In a robot joint this part sits between a strain wave gear and the motor's can, centres one on the other and holds the front bearing of the rotor shaft. The gear's rear face is the datum. It is 142 mm across, with a centring bore of 115 mm that is 2.3 deep. The can's front face lies 4 mm behind the datum and has the same outside and bore. Twelve M5 screws on a 132 mm circle clamp the stack, and a 3 mm dowel passes on that circle, 15° from a screw. The bearing is 30 x 42 x 7, its front face on the datum, and takes about 300 N of thrust either way. A ring held by three M3 screws on a 49 mm circle clamps it from behind. The motor's coils begin 9 mm behind the datum. Two per robot, 400 a year.

Everything that matters here is round and concentric, so I turn it from 6061 and drill it. The bearing bore and the pilots must run true to each other.

The flange is 142 mm across and 4 thick, which fills the space between gear and can. A pilot of 114.97 stands out on both sides, 1.5 mm into the gear and 2.8 into the can, so each is centred with 0.03 mm of play.

The bearing sits in a 42 mm bore against a lip of 39 mm bore, 1.5 thick. At 300 N the lip sees 300 / (3.14 x 42 x 1.5) = 1.5 MPa of shear. The bore is 6.8 deep for a bearing 7 wide. The outer ring stands 0.2 proud, and the clamping ring presses on it before it touches the plate.

Twelve 5.5 mm holes pass the M5 screws, one of 3.1 passes the dowel, and three M3 threads take the clamp. The back ends 6.8 mm behind the datum, short of the coils.

The part in OpenSCAD (millimetres):

```openscad
// Large bearing plate. Centres the gear on the motor can and holds the front rotor bearing, which takes the wave generator's thrust both ways.
//
// The datum, the gear's rear face, lies at z = 42; +z points back to the motor.

$fn = 96;

FIT = 0.03;
BEARING_W = 7;
PLATE_T = 4;
RETAINER_RIM = 7;
RETAINER_SCREWS = 3;
RETAINER_NIP = 0.2;
GEAR_SCREWS = 12;
PIN = 3;
CAN_PIN_ANGLE = 15;

screw_clear = 5.5;  // M5

// hat-type strain wave gear with its crossed roller bearing
gear_d = 142;
gear_l = 42;
gear_pcd = 132;

// frameless motor
stator_d = 115;

// shaft
journal = 30;
bearing_d = journal + 12;

plate_z = gear_l + PLATE_T;  // rear face of the bearing plate's flange
retainer_z = gear_l + BEARING_W - RETAINER_NIP;
front = gear_l - 1.5;

edge = 0.3;  // chamfer on the outer corners
eps = 0.01;

// The half section of the plate, as (r, z).
module bearing_plate_section() {
    register_r = (stator_d - FIT) / 2;
    flange_r = gear_d / 2;
    seat_r = bearing_d / 2;
    lip_r = (bearing_d - 3) / 2;

    polygon([
        // front register and flange
        [register_r - edge, front],
        [register_r, front + edge],
        [register_r, gear_l],
        [flange_r - edge, gear_l],
        [flange_r, gear_l + edge],
        [flange_r, plate_z - edge],
        [flange_r - edge, plate_z],
        // rear register
        [register_r, plate_z],
        [register_r, retainer_z - edge],
        [register_r - edge, retainer_z],
        // bearing seat and its lip
        [seat_r + edge, retainer_z],
        [seat_r, retainer_z - edge],
        [seat_r, gear_l],
        [lip_r + edge, gear_l],
        [lip_r, gear_l - edge],
        [lip_r, front + edge],
        [lip_r + edge, front]
    ]);
}

// Through holes of diameter d at radius r, from z0 to z1.
module holes(r, angles, d, z0, z1) {
    for (a = angles)
        rotate([0, 0, a])
            translate([r, 0, z0 - eps])
                cylinder(d = d, h = z1 - z0 + 2 * eps);
}

function spaced(count) = [for (k = [0 : count - 1]) k * 360 / count];

difference() {
    rotate_extrude($fn = 360)
        bearing_plate_section();

    holes(gear_pcd / 2, spaced(GEAR_SCREWS), screw_clear, gear_l, plate_z);
    holes(gear_pcd / 2, [CAN_PIN_ANGLE], PIN + 0.1, gear_l, plate_z);
    holes(bearing_d / 2 + RETAINER_RIM / 2, spaced(RETAINER_SCREWS), 3, front, retainer_z);
}
```
